The housing joins a welding robot's elbow drive to its forearm's roll drive. Datum: elbow axis (along y) at its reducer's face; x forward, y left, z up.

- Elbow reducer at y = 0: pilot 124, sixteen M6 on 133. Its motor at y = 38: pilot 70, four M6 on 90.
- Roll axis along x at z = 130. Reducer face at x = 84: body 90, twelve M4 on 102. Bearing and seal, 100 outside, from x = 182 to 205. Between them a cable coil needs 98 clear and finger access from the right.
- Junction box at y = −63: four M4, 58 × 44, their pattern centred at x = 128, z = 124.
- Feeder bracket, 15 kg, at z = 74: M6 at x = −52, −28, −4, y = 26.
- A fixed 36 mm buffer, 95 below the axis, from y = −22 to −4, ends travel past ±80°.
- Elbow motor's shaft seal, 47 outside, from y = 24 to 31; M10×1 grease outlet beside the motor, at x = 0, z = 47.
- Both motors' leads cross the plate in a 25 mm hole at x = 98, z = 42.
- Zero pins: 6 mm into the lower arm at x = −32, z = −78; 4 mm into the forearm, 60 below the roll axis.

Peaks: 412 N m about the elbow, 320 N m sideways at x = 84, reversing. Keep it light. 400 yearly.

Two drives at right angles, a closed tube and low weight point to a casting in A356, hardened to T6. Sand moulds suit 400 a year, and one core forms the tube's inside.

A plate carries the elbow reducer on one face and its motor on the other, so both pilots are bored on one axis. The tube grows out of its top, 120 mm across and falling to 112, with walls of 6 to 7 mm. The core leaves 102 to 106 mm for the coil, and a 56 × 30 mm window under the junction box lets the fingers lay it.

The sideways load peaks where plate meets tube. I run the plate in on a 12 mm radius behind and add a 19 mm thick haunch on the open side. I still estimate 48 MPa against a fatigue limit of 55 to 60, so this corner must be tested. Two cast lugs meet the buffer.

CAD program (CadQuery, mm):

```python
"""Elbow housing. J3 is the elbow joint, J4 the forearm's roll joint."""

import math
import cadquery as cq

PITCH = {4: 0.7, 6: 1}
LEAD_IN = 0.5
DRAFT = 1.2
LEAN = math.tan(math.radians(DRAFT))
STOCK = 2.5  # on cast faces that are machined


def circle_of(pcd, count, start=0, centre=(0, 0)):
    angles = [math.radians(start + 360 * k / count) for k in range(count)]
    return [(centre[0] + pcd / 2 * math.cos(a), centre[1] + pcd / 2 * math.sin(a)) for a in angles]


def grid_of(across, up, centre=(0, 0)):
    return [(centre[0] + i * across / 2, centre[1] + j * up / 2) for i, j in ((1, 1), (-1, 1), (-1, -1), (1, -1))]


def rounded_box(u0, u1, v0, v1, r):
    """An outline is a list of circles (u, v, r), anticlockwise, that a string is drawn round; a negative r is a hollow."""
    return [(u0 + r, v0 + r, r), (u1 - r, v0 + r, r), (u1 - r, v1 - r, r), (u0 + r, v1 - r, r)]


def grown(circles, by):
    return [(u, v, r + by) for u, v, r in circles]


def shifted(circles, spot):
    return [(u + spot[0], v + spot[1], r) for u, v, r in circles]


ELBOW_RISE = 130
CENTRE = (0, 0)
ROLL = (0, ELBOW_RISE)
SERVO_80 = dict(pcd=90, pilot=70)  # J3
RV_20E = dict(flange=145, pilot=124, case_pcd=133, case_count=16)
J4_UNIT_PCD = 102
J4_UNIT_BODY = 90
BEARING_6816 = dict(outside=100)
SEAL_J3 = dict(outside=47)
J3_PIN = (-32, -78)
J4_PIN = (0, -60)
LEAD_HOLE_D = 25
J3_STOP_FACE = -22
J3_CASE_FLOOR = 14
J3_MOTOR_Y, SHELF_Z = 38, 74
J4_SEAT_X, SEAM_X, TUBE_D = 84, 205, (120, 112)  # the tube at the reducer and at the seam
ELBOW_HOLLOW = 12  # the plate runs into the tube's rear face on this radius, clear of the cut for the J4 reducer
ELBOW_PLATE = [(0, 0, 74), (162, 76, 6), (J4_SEAT_X + 6.3, 92, 6), (J4_SEAT_X + 0.3 - ELBOW_HOLLOW, 70, -ELBOW_HOLLOW), (22, 79, -10), (0, 72, 4.5), (-56, 70, 6.5)]
HAUNCH_Z, HAUNCH_RISE, HAUNCH_FILLET = (18, 80), (152, 184), 12  # thickens the plate's open side under the tube: its foot and top, and the diameters between which it rises
ELBOW_POCKET, ELBOW_POCKET_Y = [(93, 25, 6), (120, 53, 6), (98, 42, 15)], 18
J3_STOP_LUGS, J3_LUG_Y = [rounded_box(81, 108, 4, 28, 4), rounded_box(-108, -81, 4, 28, 4)], J3_STOP_FACE + 3
J3_STOP_ARM = [(-103, 23, 4), (-103, 9, 4), (-66, -16, 4), (-58, 46, 4)]
J3_PIN_EAR, J4_PIN_LUG = [(*J3_PIN, 9), (-12, -60, 9), (-44, -48, 9)], (J4_PIN[1] - 4.5, -52, 12)  # lug: from, to, length
J3_PIN_DEPTH = 14
JUNCTION_PAD = (128, 124)
JUNCTION_Y = -63
JUNCTION_SEAT = shifted(rounded_box(-36, 36, -28, 28, 6), JUNCTION_PAD)
JUNCTION_FACE = grown(JUNCTION_SEAT, 6)
LEAD_WINDOW = shifted(rounded_box(-28, 28, -15, 15, 9), JUNCTION_PAD)  # under the box: the wrist leads' coil is laid and looked over through it
SHELF_FACE = rounded_box(-72, 16, -12, 48, 11)
J4_BEARING_X = 182
SHAFT_COLLAR_D = 86

# bores: axis, at, face, way, steps of (diameter, floor, is a seat)
J3_CASE_SEAT = ("Y", CENTRE, 0, 1, [(RV_20E["pilot"], J3_CASE_FLOOR, True)])
J3_MOTOR_SEAT = ("Y", CENTRE, J3_MOTOR_Y, -1, [(SERVO_80["pilot"], J3_MOTOR_Y - 4, True), (SEAL_J3["outside"], J3_MOTOR_Y - 14, True), (37, 13, False)])
J4_UNIT_SEAT = ("X", ROLL, J4_SEAT_X, 1, [(J4_UNIT_BODY, J4_SEAT_X + 14, False)])  # the unit has the lead-in
J4_NECK_SEAT = ("X", ROLL, SEAM_X, -1, [(BEARING_6816["outside"], J4_BEARING_X, True)])

# holes: kind, axis, spots, face, way, size, depth
J3_PIN_HOLE = ("reamed", "Y", [J3_PIN], 0, 1, 6, J3_PIN_DEPTH)
J4_PIN_HOLE = ("reamed", "X", [(0, ELBOW_RISE + J4_PIN[1])], SEAM_X - 1, -1, 4, J4_PIN_LUG[2])
J3_CASE_TAPS = ("blind", "Y", circle_of(RV_20E["case_pcd"], RV_20E["case_count"], 180 / RV_20E["case_count"]), 0, 1, 6, 12)
J3_MOTOR_TAPS = ("blind", "Y", circle_of(SERVO_80["pcd"], 4, 45), J3_MOTOR_Y, -1, 6, 14)
J3_OUTLET = ("tapped", "Y", [(0, 47)], J3_MOTOR_Y, -1, 10, J3_MOTOR_Y - J3_CASE_FLOOR)
J4_UNIT_TAPS = ("blind", "X", circle_of(J4_UNIT_PCD, 12, 15, ROLL), J4_SEAT_X, 1, 4, 8.5)
SHELF_TAPS = ("blind", "Z", [(-52, 26), (-28, 26), (-4, 26)], SHELF_Z, -1, 6, 14)
JUNCTION_TAPS = ("blind", "Y", grid_of(58, 44, JUNCTION_PAD), JUNCTION_Y, 1, 4, 8.5)
MOTOR_LEAD_HOLE = ("plain", "Y", [ELBOW_POCKET[2][:2]], ELBOW_POCKET_Y, -1, LEAD_HOLE_D, ELBOW_POCKET_Y - J3_LUG_Y)  # for the J3 and J4 motors

ACROSS = {"X": "YZ", "Y": "XZ", "Z": "XY"}  # planes square to each axis
ALONG = {"X": "YX", "Y": "XY", "Z": "XZ"}  # planes whose own y lies along each axis


def point(axis, spot, h):
    u, v = spot
    return {"X": (h, u, v), "Y": (u, h, v), "Z": (u, v, h)}[axis]


def string_arcs(circles):
    """Where the string of an outline meets, tops and leaves each circle."""
    normals = []
    for (u0, v0, r0), (u1, v1, r1) in zip(circles, circles[1:] + circles[:1]):
        normals.append(math.atan2(v1 - v0, u1 - u0) - math.acos((r0 - r1) / math.hypot(u1 - u0, v1 - v0)))
    arcs = []
    for (u, v, r), a, b in zip(circles, normals[-1:] + normals[:-1], normals):
        sweep = (b - a) % math.tau if r >= 0 else -((a - b) % math.tau)
        arcs.append([(u + r * math.cos(t), v + r * math.sin(t)) for t in (a, a + sweep / 2, b)])
    return arcs


def outline(axis, circles, h):
    """The wire of an outline, across the axis at h."""
    (start, top, end), *others = string_arcs(circles)
    path = cq.Workplane(ACROSS[axis], origin=point(axis, CENTRE, h)).moveTo(*start).threePointArc(top, end)
    for start, top, end in others:
        path = path.lineTo(*start).threePointArc(top, end)
    return path.close()


def prism(axis, circles, h0, h1):
    return outline(axis, circles, h0).extrude(h0 - h1 if axis == "Y" else h1 - h0)  # the XZ plane faces -Y


def drafted(axis, circles, h0, h1, parting=0, edge=(0, 0), size_at=None):
    """A cast block from h0 to h1 that narrows both ways from the parting; it has the outline's size at size_at, and rounded end edges."""
    size_at = min(max(parting, h0), h1) if size_at is None else size_at
    levels = [h0, parting, h1] if h0 < parting < h1 else [h0, h1]
    wires = [outline(axis, grown(circles, LEAN * (abs(size_at - parting) - abs(h - parting))), h).val() for h in levels]
    tapered = cq.Workplane(obj=cq.Solid.makeLoft(wires, True))
    for end, radius in zip("<>", edge):
        if radius:
            tapered = tapered.faces(end + axis).edges().fillet(radius)
    return tapered


def spun(axis, spot, profile):
    """A profile of (diameter, h) or (diameter, h, corner radius), revolved about the axis; it runs to the axis."""
    corners = [(p[0] / 2, p[1]) for p in profile]
    corners = [(0, corners[0][1])] + corners
    if corners[-1][0]:
        corners.append((0, corners[-1][1]))
    half = cq.Sketch().polygon(corners + corners[:1])
    for d, h, radius in (p for p in profile if len(p) == 3):
        half = half.vertices(cq.selectors.NearestToPointSelector((d / 2, h, 0))).fillet(radius).reset()
    return cq.Workplane(ALONG[axis], origin=point(axis, spot, 0)).placeSketch(half).revolve(360, (0, 0, 0), (0, 1, 0))


def rod(axis, spot, d, h0, h1):
    return spun(axis, spot, [(d, h0), (d, h1)])


def drilled(*patterns):
    """The cutters of hole patterns: blind or through threads, reamed and plain holes."""
    cutters = cq.Workplane()
    for kind, axis, spots, face, way, d, depth in patterns:
        if kind == "blind":
            core = d - PITCH[d]
            shoulder = depth + 3 * PITCH[d]  # of the tap drill
            profile = [(d, -1), (d, depth), (core, depth), (core, shoulder), (0, shoulder + core / 2 * math.tan(math.radians(20)))]
        else:
            profile = [(d, -0.5), (d, depth + 0.5)]
        for spot in spots:
            cutters.add(spun(axis, spot, [(size, face + way * h) for size, h in profile]))
    return cutters


def bored(axis, at, face, way, steps):
    """The cutter of a stepped bore; each seat has a lead-in."""
    profile, top = [], face
    for d, floor, seat in steps:
        mouth = d + 2 * LEAD_IN * seat
        if not profile:
            profile.append((mouth, top - way * (STOCK + 1)))
        profile.append((mouth, top))
        if seat:
            profile.append((d, top + way * LEAD_IN))
        profile.append((d, floor))
        top = floor
    return spun(axis, at, profile)


def boss(axis, spot, d, foot, top):
    """A round cast boss that narrows from its foot to d at its top."""
    return spun(axis, spot, [(d + 4 * LEAN * abs(top - foot), foot), (d, top)])


(low, high), side = HAUNCH_RISE, J3_LUG_Y - HAUNCH_FILLET / 2
haunch = (
    drafted("Y", ELBOW_PLATE, side, 0, size_at=-20)
    .intersect(drafted("Y", rounded_box(0, SEAM_X, HAUNCH_Z[0], ELBOW_RISE, 1), side, 0))
    .cut(prism("X", rounded_box(-99, J3_LUG_Y, -99, HAUNCH_Z[1], HAUNCH_FILLET), 0, SEAM_X))
    .cut(spun("Y", CENTRE, [(high + 20, -40), (high + 20, J3_LUG_Y - 0.01), (high, J3_LUG_Y, 6), (low, 0)]))
)

skin = (
    haunch
    .union(drafted("Y", ELBOW_PLATE, -0.5, J3_MOTOR_Y - 2, edge=(0, 3), size_at=20))
    .cut(drafted("Y", ELBOW_POCKET, ELBOW_POCKET_Y, J3_MOTOR_Y, 99, (2, 0), ELBOW_POCKET_Y))
    .union(boss("Y", CENTRE, 108, 20, J3_MOTOR_Y + STOCK))
    .union(boss("Y", CENTRE, RV_20E["flange"], 0, -STOCK))
)
for lug in J3_STOP_LUGS:
    skin = skin.union(drafted("Y", lug, J3_LUG_Y, 10, edge=(2, 2), size_at=-10))
j4_lug = drafted("Y", rounded_box(SEAM_X - 1 - J4_PIN_LUG[2], SEAM_X - 1, *J4_PIN_LUG[:2], 1.5), -6, 6, edge=(1, 1))
skin = (
    skin
    .union(drafted("Y", J3_STOP_ARM, 0, 30, edge=(0, 3)))
    .union(drafted("Y", J3_PIN_EAR, 0, J3_PIN_DEPTH, edge=(0, 2)))
    .union(spun("X", ROLL, [(TUBE_D[0], J4_SEAT_X - STOCK), (TUBE_D[0], 116, 300), (TUBE_D[1], SEAM_X + STOCK)]))
    .union(drafted("Y", JUNCTION_SEAT, JUNCTION_Y - STOCK, -30, size_at=JUNCTION_Y))
    .union(drafted("Y", rounded_box(90, 118, ELBOW_RISE + 52, ELBOW_RISE + 70, 3), -16, 16, edge=(2, 2)))  # spare pad for a cable clamp, cast blank and left undrilled
    .union(j4_lug.translate((0, *ROLL)))
)

room = spun("X", ROLL, [(J4_UNIT_BODY - 2 * STOCK, 70), (J4_UNIT_BODY - 2 * STOCK, 97), (106, 97, 4), (102, J4_BEARING_X - 8, 3), (94, J4_BEARING_X - 8), (94, SEAM_X + 10)])

elbow = (
    skin
    .cut(room)
    .cut(rod("X", ROLL, TUBE_D[0] + 2, SEAM_X, SEAM_X + 5))
    .cut(rod("X", ROLL, TUBE_D[0] + 2, J4_SEAT_X - 10, J4_SEAT_X))
    .cut(rod("Y", CENTRE, RV_20E["flange"] + 5, -5, 0))
    .cut(rod("Y", CENTRE, 114, J3_MOTOR_Y, J3_MOTOR_Y + 5))
    .cut(prism("Y", JUNCTION_FACE, JUNCTION_Y - 5, JUNCTION_Y))
    .cut(prism("Y", LEAD_WINDOW, JUNCTION_Y, -SHAFT_COLLAR_D / 2))
    .cut(prism("Z", SHELF_FACE, SHELF_Z, SHELF_Z + 8))
)
for bore in (J3_CASE_SEAT, J3_MOTOR_SEAT, J4_UNIT_SEAT, J4_NECK_SEAT):
    elbow = elbow.cut(bored(*bore))
elbow = elbow.cut(drilled(J3_CASE_TAPS, J3_MOTOR_TAPS, J3_OUTLET, J4_UNIT_TAPS, SHELF_TAPS, JUNCTION_TAPS, MOTOR_LEAD_HOLE, J3_PIN_HOLE, J4_PIN_HOLE))

result = elbow
```
